- A fixed axle for one steel gear in a small curtain drive; the gear turns on it at about 310 rpm, both ways.
- Heights in mm from the face of the lower support boss.
- Gear: two oil-filled bronze bushes, bore 3 H7, at heights 0.2 to 4.2 and 7.8 to 11.8.
- Supports: glass-filled nylon, a lower boss below height 0, its seat finished to 2.94 across, and a lid above height 12, its seat finished to 3.00. The lid goes on last, over the standing axle.
- Room: 4.8 below the datum and 15.8 above it.
- Peak loads, roughly in the same direction: 116 N at height 2.2 and 56 N at height 9.8.
- Life: about 300 running hours in grease.
- Quantity: 100,000 a year.

The axle has to stay smooth and hard under bronze, so it is 100Cr6 hardened to about 60 HRC. At this volume it is cut and chamfered on a cold header, hardened, then ground centreless.

The diameter is 2.97 mm, which gives the 3 H7 bushes at least 0.03 mm of running clearance. As a beam between the two support faces, the pin sees about 105 N x 2.2 mm = 231 N mm at the lower bush. Its section modulus is 2.57 mm³, so the stress is about 90 MPa, low for hardened steel.

A length of 18 mm spans the 12 mm between the supports and leaves 6 mm to share between a press fit below and a slip fit in the lid. Both ends have 0.3 mm chamfers, so the pin enters the lower seat without shaving it and finds the lid. With equal ends it can go in either way up.

CAD program (CadQuery, mm):

```python
"""Second pin. Its lower end is at z = 0, which is 3.6 below the face of the lower support boss."""

import cadquery as cq

BUSH_BORE = 3
PIN_D = BUSH_BORE - 0.03
PIN_L = 18
PIN_CHAMFER = 0.3

result = (
    cq.Workplane("XY")
    .circle(PIN_D / 2)
    .extrude(PIN_L)
    .edges("%CIRCLE")
    .chamfer(PIN_CHAMFER)
)
```
